The needle's position depends on this part: it carries the lower end of a 30 ml syringe barrel in a glue dispenser and must centre it afresh at every change.

Datum: the barrel's vertical axis, with z = 0 where its cylinder ends. From there the 25.5 mm barrel narrows in a cone of 90° included angle to a Luer end 11 across, which stops at z = -11.25. The needle is screwed on below, and its hub is 13.6 across. Operators lift out barrel and needle together, upward. The Luer end must stay proud of the part underneath.

The part is held on a flat plate, 16 behind the axis and 25 wide, by two M3 screws from behind at 7.5 to each side. It bears the syringe's weight and a hand's push. Another part steadies the barrel higher up. Glue will run over it. Annual need: 300.

A cone in a countersink centres itself, whatever the barrel's outside diameter, so I use the barrel's own 90° shoulder. The countersink is also 90° and opens to 20 at the top.

The cone is 20 across at z = -2.75, and that is where the top face lies. With a height of 8 the part ends at z = -10.75, and the Luer end stands 0.5 proud.

The bore below is 14. It clears the 13.6 needle hub, so barrel and needle come out upward in one piece, and 3 mm of countersink depth still remain for the seat.

I mill it from 6061-T6, anodise it and have the pores sealed, since open ones would key the glue. The hard skin wears less under cleaning than bare metal, but dried glue still sticks to it, so the countersink is best wiped while the glue is wet. Its front is round, 25 across, like the plate's width, and its back is flat against the plate. The wall is 5.5 beside the bore and 2.5 at the countersink's mouth. Two M3 threads, 6 deep, enter from the back at mid-height and end well short of the bore.

CAD program (CadQuery, mm):

```python
"""Barrel seat."""

import cadquery as cq

PITCH = {3: 0.5, 4: 0.7, 5: 0.8, 6: 1, 8: 1.25}
TAP_DRILL = {3: 2.5, 4: 3.3, 5: 4.2, 6: 5, 8: 6.8}
TABLE_Y = 35
SLIDE_PLATE_Y = 62
BAR = (111, 23, 6)
HOLDER_T = 5
SEAT_D, SEAT_H, SEAT_BORE, SEAT_MOUTH, SEAT_SCREW_X = 25, 8, 14, 20, 7.5
NEEDLE_Y = TABLE_Y
HOLDER_Y = SLIDE_PLATE_Y - BAR[2] - HOLDER_T
SIDES = (-1, 1)


def tapped(body, plane, points, size, depth):
    """A blind thread, with its core hole three pitches deeper."""
    for d, deep in ((size, depth), (TAP_DRILL[size], depth + 3 * PITCH[size])):
        body = body.copyWorkplane(plane).pushPoints(points).hole(d, deep)
    return body


def ring_blank(d, h, screw_x, y):
    """Round in front, flat against the holder."""
    back = HOLDER_Y - y
    blank = (
        cq.Workplane("XY")
        .moveTo(-d / 2, 0)
        .threePointArc((0, -d / 2), (d / 2, 0))
        .lineTo(d / 2, back)
        .lineTo(-d / 2, back)
        .close()
        .extrude(h)
    )
    holder_face = cq.Workplane("ZX", origin=(0, back, h / 2))
    return tapped(blank, holder_face, [(0, side * screw_x) for side in SIDES], 3, 6)


def make_barrel_seat():
    """The barrel's cone centres in its countersink. Here z = 0 is the underside, 10.75 below the end of the barrel's cylinder."""
    return (
        ring_blank(SEAT_D, SEAT_H, SEAT_SCREW_X, NEEDLE_Y)
        .copyWorkplane(cq.Workplane("XY", origin=(0, 0, SEAT_H)))
        .cskHole(SEAT_BORE, SEAT_MOUTH, 90)
    )


result = make_barrel_seat()
```
